A welding robot has to be taught where the positioner's frame stands. For this a measuring target is put into the frame at two points, and this part receives it at each.

- The target has a shank of 8 mm.
- The frame offers a milled steel pad, 62 mm square, with a bore of 20 mm, 10 deep and closed below.
- The part must sit square on the pad's milled face and stay put for the machine's life. It can't be reached from below.
- No load but the target and a hand.
- It goes into the painted frame, stays bare and sees welding dust, so the hole must not rust or change size.
- 120 a year.

The hole must keep its size without paint or plating, so the bush is stainless steel. Grade 303 cuts freely, and the piece is turned from bar in one clamping, which keeps bore, spigot and shoulder true to each other.

The spigot is 19.97 mm, 0.03 under the pad's bore: a close fit that still leaves room for a film of adhesive. Bonding suits a bore closed below and needs no screw. The spigot is 9 mm long in a hole of 10, so it never touches bottom and the last millimetre takes surplus adhesive.

A shoulder of 30 mm, 4 mm thick, rests on the milled face and sets height and squareness. The 8 mm bore runs through all 13 mm; less its two broken edges, it guides the target's shank over 12 mm, one and a half diameters. Edges are broken by 0.5.

The part in OpenSCAD (millimetres):

```openscad
// Datum bush. Takes the target by which the robot is taught where the frame stands.

$fn = 96;

CLOSE = 0.03;  // comes off a ground slide or a bonded seat
DATUM_BORE = 20;
BUSH_STEPS = [[DATUM_BORE - CLOSE, -9, 0], [30, 0, 4]];  // diameter, from, to
BUSH_BORE = 8;
edge = 0.5;  // lead-in on each edge that stands out

module half_section() {
    spigot = BUSH_STEPS[0][0] / 2;
    flange = BUSH_STEPS[1][0] / 2;
    bore = BUSH_BORE / 2;
    low = BUSH_STEPS[0][1];
    seat = BUSH_STEPS[1][1];
    high = BUSH_STEPS[1][2];

    polygon([
        // outside, from the bottom up
        [spigot - edge, low],
        [spigot, low + edge],
        [spigot, seat],
        [flange - edge, seat],
        [flange, seat + edge],
        [flange, high - edge],
        [flange - edge, high],
        // bore, from the top down
        [bore + edge, high],
        [bore, high - edge],
        [bore, low + edge],
        [bore + edge, low]
    ]);
}

rotate_extrude() half_section();
```
